Three places in a robot's wrist need a bearing unit that slides into a housing and carries a 15 mm shaft with a bevel gear on its inner end. Count distances from the point where the gears' cones meet. The gear's back is at 45 mm, and what sits on the shaft's outer end begins at 116. The housing has a 54 mm bore, guiding over at least 29 mm inward from a face at 101, with an 81 mm recess outside that face and six M5 threads on a 66 mm circle. Other parts turn from 118 mm on. The teeth push sideways with up to 1.7 kN, 21.5 mm from the cones' point, and along the shaft with up to 1.1 kN. The yearly number is 900.

The gear overhangs, so the bearings should stand as far apart as the length allows. Two 6202 bearings, one at each end between 45 and 116 mm, are 60 mm apart at their centres. The inner one then carries 1.7 × 89 / 60 = 2.5 kN from the teeth.

I turn the housing from C45. Both bearing seats are 34.99 mm for a light press. The bore between them is 31 mm, which leaves a shoulder behind each outer ring and 11.5 mm of wall.

The body is 53.95 mm, an easy sliding fit in the 54 mm bore, so the gear can be brought into mesh from outside. An 80 mm flange, 15 thick, stops on the housing's face. Its six screws sit in 5.5 mm deep counterbores, which puts their heads below the end face and clear of what turns 2 mm above.

The model, in FreeCAD:

```python
"""Cartridge."""

import math
import FreeCAD as App
import Part
from FreeCAD import Vector

PLAY = 0.05  # on the diameter of a spigot
SEAT = 0.01  # a shaft over its nominal size, or a bore under it, where rings and hubs are pressed in place
LEAD = 0.5  # lead-in chamfer
CLEARANCE = {3: 3.4, 4: 4.5, 5: 5.5, 6: 6.6, 8: 9, 10: 11, 12: 13.5, 16: 17.5}


def polar(r, angle):
    return r * math.cos(math.radians(angle)), r * math.sin(math.radians(angle))


def evenly(count, first=0):
    return tuple(first + 360 * k / count for k in range(count))


def turn(profile):
    """Revolves a half section, given in (radius, z), about the z axis."""
    points = [Vector(r, 0, z) for r, z in profile]
    face = Part.Face(Part.makePolygon(points + points[:1]))
    return face.revolve(Vector(0, 0, 0), Vector(0, 0, 1), 360)


B6202 = (15, 35, 11)
B61816 = (80, 100, 10)


def ring_seat(bearing, grip=SEAT):
    return bearing[1] - grip


MITRE_BACK = 45

CARTRIDGE_D, CARTRIDGE_SEAT, CARTRIDGE_END, CARTRIDGE_CIRCLE, CARTRIDGE_SINK = 54, 101, 116, 66, 5.5

spigot = (CARTRIDGE_D - PLAY) / 2
flange = (B61816[0] + SEAT) / 2
outside = [
    (spigot - LEAD, MITRE_BACK),
    (spigot, MITRE_BACK + LEAD),
    (spigot, CARTRIDGE_SEAT),
    (flange - LEAD, CARTRIDGE_SEAT),
    (flange, CARTRIDGE_SEAT + LEAD),
    (flange, CARTRIDGE_END - LEAD),
    (flange - LEAD, CARTRIDGE_END),
]

ring = ring_seat(B6202) / 2
waist = 31 / 2
low, high = MITRE_BACK + B6202[2], CARTRIDGE_END - B6202[2]
bores = [
    (ring + LEAD, MITRE_BACK),
    (ring, MITRE_BACK + LEAD),
    (ring, low),
    (waist + LEAD, low),
    (waist, low + LEAD),
    (waist, high - LEAD),
    (waist + LEAD, high),
    (ring, high),
    (ring, CARTRIDGE_END - LEAD),
    (ring + LEAD, CARTRIDGE_END),
]

cartridge = turn(outside + bores[::-1])

cartridge_cuts = []
for angle in evenly(6, 30):
    x, y = polar(CARTRIDGE_CIRCLE / 2, angle)
    sink = Part.makeCylinder(9.5 / 2, CARTRIDGE_SINK + 1, Vector(x, y, CARTRIDGE_END - CARTRIDGE_SINK))
    hole = Part.makeCylinder(CLEARANCE[5] / 2, CARTRIDGE_END - CARTRIDGE_SEAT + 2, Vector(x, y, CARTRIDGE_SEAT - 1))
    cartridge_cuts += [sink, hole]

result = cartridge.cut(cartridge_cuts)
Part.show(result)
```
